Job: close the top of a valve's stem gland and carry the latch plate above it. Datum is the stem's axis on the body's top flat, which is 46 mm long across the pipe and 33 wide along it.

Below, the gland is a 17 mm bore with a thrust washer, 16.9 outside, just under the flat. The part keeps the washer in. The stem, 11.9 mm, turns through it.

Two M5 screws at ±13 along the flat come down through plate and part into the body. Two 5 mm dowels stand at (−8.84, −8.84) and (8.84, 8.84) and must locate it.

The latch plate overhangs the neighbouring pipe flange, whose rim is 2.5 mm higher than the flat. Leave at least 3 mm between them.

A push on the handle sends about 940 N sideways through the plate. Room air, 400 a year.

Its height comes from the neighbour's rim: 2.5 mm of rim plus 3 mm of gap asks for at least 5.5 mm. I take 6.5 mm, which leaves 4 mm.

The outline, 37 × 30 mm with 4 mm corners, stays inside the flat all round and leaves 2.75 mm of metal outside the screw holes. It is milled from 304 flat bar, then drilled and reamed. All holes go straight through.

The middle hole is 12.4 mm. The stem turns clear of it, and the edge still covers the washer from 12.4 to 16.9 mm.

The dowel holes are 5.05 mm, snug on the pins, so the sideways push goes into the dowels. The screws pass through 5.5 mm holes and only hold the stack down.

CAD program (build123d, mm):

```python
"""Neck."""

from math import cos, radians, sin
from build123d import *

STEM_HOLE = 12.4
M5_CLEAR = 5.5
NECK_L, NECK_W, NECK_H, NECK_R = 37, 30, 6.5, 4
NECK_PITCH = 26
PIN_SNUG = 5.05
STOP_R = 12.5
STOP_ANGLE = 225
STOP_PLACE = (STOP_R * cos(radians(STOP_ANGLE)), STOP_R * sin(radians(STOP_ANGLE)))
DOWEL_PLACE = (-STOP_PLACE[0], -STOP_PLACE[1])


def pair(pitch):
    return [(-pitch / 2, 0), (pitch / 2, 0)]


with BuildPart() as neck:
    with BuildSketch():
        RectangleRounded(NECK_L, NECK_W, NECK_R)
    extrude(amount=NECK_H)
    Hole(STEM_HOLE / 2)
    with Locations(*pair(NECK_PITCH)):
        Hole(M5_CLEAR / 2)
    with Locations(STOP_PLACE, DOWEL_PLACE):
        Hole(PIN_SNUG / 2)

result = neck.part
```
